Wires cross the back of each 400 A drawer's door and need something to be tied to. The door's stay needs a seat near its upper edge. One piece should do both; 2400 a year.

x runs from the frame's left, z up from the drawer's shelf, depth back from the door's inner face.

- Cable ties at x 115, 245 and 370, z 200.
- Stay: a 5.5 thread-forming screw from above at x 142, 13.5 deep, seat at z 280. The hinge pin is at x 12.
- The hinge's yoke fills the door up to x 64.
- A label peg, 2.8 in diameter, stands 1 mm out of the door at x 106, z 264.
- The handle's plate reaches up to z 176, between x 201 and 273.

With the door open, 100 N on its edge, 584 from the pin, pulls the stay at a lever of 87 with 100 x 584 / 87 = 670 N, 430 N of it straight off the door.

The wires need a low bar across the door, and the stay a firm seat 80 mm higher. Joining them saves placing a second part on each door. The piece is laser-cut from 1.5 mm DC01 steel, folded, spot-welded to the door and coated with it.

- The bar is 10 mm high and joggled at both ends, so it stands 5 mm off the door and a cable tie passes behind it anywhere between its ends. Its feet start at x 75, clear of the yoke.
- From the first foot an arm, 9 mm wide, runs up and then across to the seat. This detour leaves the label's peg free, 1.6 mm below the arm.
- The seat is a lug 60 mm wide with a 13 mm upright against the door. The width gives room for welds side by side against the 430 N pull. Its flange reaches 21.5 mm back and has the 4.4 mm pilot.

The part in OpenSCAD (millimetres):

```openscad
// Tall tie rail. Here z is 0 at the middle of the bar, 200 above the drawer's shelf; x and y are the brief's x and depth.

$fn = 96;
eps = 0.01;

T = 2;
THIN = 1.5;
PILOT = 4.4;
FACE = -25;
STAY_PIVOT = [142, -9.5];
STAY_LUG = [60, 15];
DOOR_TIES = [115, 245, 370];
DOOR_LOOM = 60;
TIE_RAIL_LIFT = 6.5;
wall = 280;
shaft_z = 140;

first = DOOR_TIES[0] - 18;
last = DOOR_TIES[2] + 18;
top = wall - shaft_z - DOOR_LOOM;
x = STAY_PIVOT[0];
y = STAY_PIVOT[1];
low = top - 13;
high = top - 4;
back = -FACE - T;

function unit(v) = v / norm(v);

// The points of a corner of radius r at p, between the directions to its neighbours.
function corner(p, r, back, on) =
    r == 0 ? [p] :
    let (
        half = acos(back * on) / 2,
        centre = p + unit(back + on) * r / sin(half),
        start = p + back * r / tan(half) - centre,
        from = atan2(start[1], start[0]),
        sweep = sign(cross(-back, on)) * (180 - 2 * half),
        steps = ceil($fn * abs(sweep) / 360)
    )
    [for (i = [0:steps]) let (a = from + sweep * i / steps) centre + r * [cos(a), sin(a)]];

// A face through corners [u, v] or [u, v, radius].
module outline(corners) {
    n = len(corners);
    points = [for (c = corners) [c[0], c[1]]];
    polygon([
        for (k = [0:n - 1])
            let (
                here = points[k],
                r = len(corners[k]) > 2 ? corners[k][2] : 0,
                back = unit(points[(k + n - 1) % n] - here),
                on = unit(points[(k + 1) % n] - here)
            )
            each corner(here, r, back, on)
    ]);
}

// The section of a strip of thickness t bent along a path; the metal lies to its left (1) or its right (-1).
module folded(path, t, side = 1) {
    n = len(path);
    ways = [for (k = [0:n - 2]) unit(path[k + 1] - path[k])];

    function edge(k, sign) =
        let (
            before = ways[max(k - 1, 0)],
            after = ways[min(k, n - 2)],
            along = before + after,
            mitre = [-along[1], along[0]] / (1 + before * after),
            turn = cross(before, after),
            at = path[k] + mitre * t * (side + sign) / 2
        )
        [at[0], at[1], k == 0 || k == n - 1 ? 0 : turn * sign > 0 ? t : 2 * t];

    outline([
        for (k = [0:n - 1]) edge(k, -1),
        for (k = [n - 1:-1:0]) edge(k, 1)
    ]);
}

module rail() {
    linear_extrude(10, center = true)
        folded([
            [first - 22, 0], [first - 10, 0],
            [first, TIE_RAIL_LIFT - THIN], [last, TIE_RAIL_LIFT - THIN],
            [last + 10, 0], [last + 22, 0]
        ], THIN);
}

module upright() {
    translate([0, THIN, 0])
        rotate([90, 0, 0])
            linear_extrude(THIN)
                outline([
                    [first - 22, 0], [first - 13, 0], [first - 13, low],
                    [x, low], [x, high], [first - 22, high, 4]
                ]);
}

module lug() {
    translate([x, 0, 0])
        rotate([90, 0, 90])
            linear_extrude(STAY_LUG[0], center = true)
                folded([[0, low], [0, top], [back - THIN, top]], THIN, -1);
}

difference() {
    union() {
        rail();
        upright();
        lug();
    }
    translate([x, y + back, top - THIN - eps])
        cylinder(d = PILOT, h = THIN + 2 * eps);
}
```
